Spare tools of a large router hang in a row of bought plastic forks behind the table. This part joins twelve forks to the rack's beam.

Datum: on the beam's flat top, midway across it and 520 mm to one side of the middle of its length; x along it, y to the rear. A second such bar has its datum as far to the other side.
- The beam is a welded steel tube 80 mm wide, with M6 threads at y +20 and x 0 and ±425. Its corners are rounded to 12 mm, so its top is flat only from y −28 to +28. It is straightened to 2 mm and not machined.
- Forks stand at 85 mm pitch, centred on x 0. Each is 80 mm wide and 12 mm thick and reaches back to y 0.
- Each fork is held by one M8 × 25 screw at y −20. A lip under it, 6 mm deep, squares it against a straight front edge at y −40.
- A tool weighs up to 5 kg and hangs at y −85.
- The forks must lie in one plane, so that the spindle meets every tool at the same height.
- Dusty air; 24 needed a year.

One straight bar gives all twelve forks a common seat and a common front edge, which twelve separate brackets would not. Screwed straight down, it would not hold them in one plane: the beam may be 2 mm out of straight, and 120 N at the middle screw already bends the bar by 1 mm, so its screws would pull it to the beam's shape. The bar is therefore shimmed at all three, by up to 2 mm and across the whole 56 mm of the flat, until a dial gauge in the spindle reads the same along its top within 0.1 mm with the screws tight; a loose bar lies straight even over a hollow. Over the thickest shim, an M6 × 25 screw with its 1.6 mm washer still reaches 25 − 1.6 − 15 − 2 = 6.4 mm into the beam, right through its 6 mm wall. Flat aluminium bar, 80 × 15 mm, already has the width of the beam, so it is only sawn to 1,030 mm, drilled and tapped. It needs no paint.

The thickness comes from the fork screws: 25 mm less the 12 mm fork leaves 13 mm of M8 thread in 15 mm of metal. The three 6.6 mm fixing holes lie in the rear row, where no fork covers them, so the bar can be removed with its forks on.

Twelve full tools weigh 590 N. The bar would tip over the front of the beam's flat, at y −28. The tools hang 57 mm ahead of that line, and the fixing screws, 48 mm behind it, share 590 × 57 / 48 = 700 N, about 230 N each.

CAD program (build123d, mm):

```python
"""Tool nest."""

from build123d import *

RIGHT = (1, 0, 0)
REAR = (0, 1, 0)
UP = (0, 0, 1)
CLEAR = {3: 3.4, 4: 4.5, 5: 5.5, 6: 6.6, 8: 9, 10: 11, 12: 13.5, 16: 17.5}  # ISO 273 medium
RACK_POST = 80
TOOL_PITCH = 85
TOOL_PLACES = 12
NEST_T = 15
NEST_PITCH = 425
NEST_ROW = 20


def at(x=0, y=0, z=0, up=UP, along=None):
    """A place whose own z points along up and whose own x points along along."""
    return Location(Plane((x, y, z), x_dir=along or (REAR if abs(up[0]) == 1 else RIGHT), z_dir=up))


def row(count, pitch, middle=0):
    return [middle + (k - (count - 1) / 2) * pitch for k in range(count)]


def holes(d, depth, mouths, face=UP):
    """Holes that start at mouths, on a face that looks along face."""
    with Locations(*[at(*m, up=face) for m in mouths]):
        Cylinder(d / 2, depth, align=(Align.CENTER, Align.CENTER, Align.MAX), mode=Mode.SUBTRACT)


def rectangle(w, h, r=0, x=0, y=0):
    with BuildSketch(mode=Mode.PRIVATE) as sketch:
        with Locations((x, y)):
            RectangleRounded(w, h, r) if r else Rectangle(w, h)
    return sketch.sketch


with BuildPart() as part:
    extrude(rectangle(TOOL_PLACES * TOOL_PITCH + 10, RACK_POST), NEST_T)
    holes(8, NEST_T, [(x, -NEST_ROW, NEST_T) for x in row(TOOL_PLACES, TOOL_PITCH)])
    holes(CLEAR[6], NEST_T, [(x, NEST_ROW, NEST_T) for x in row(3, NEST_PITCH)])  # shimmed at each, until the top is straight within 0.1 mm

result = part.part
```
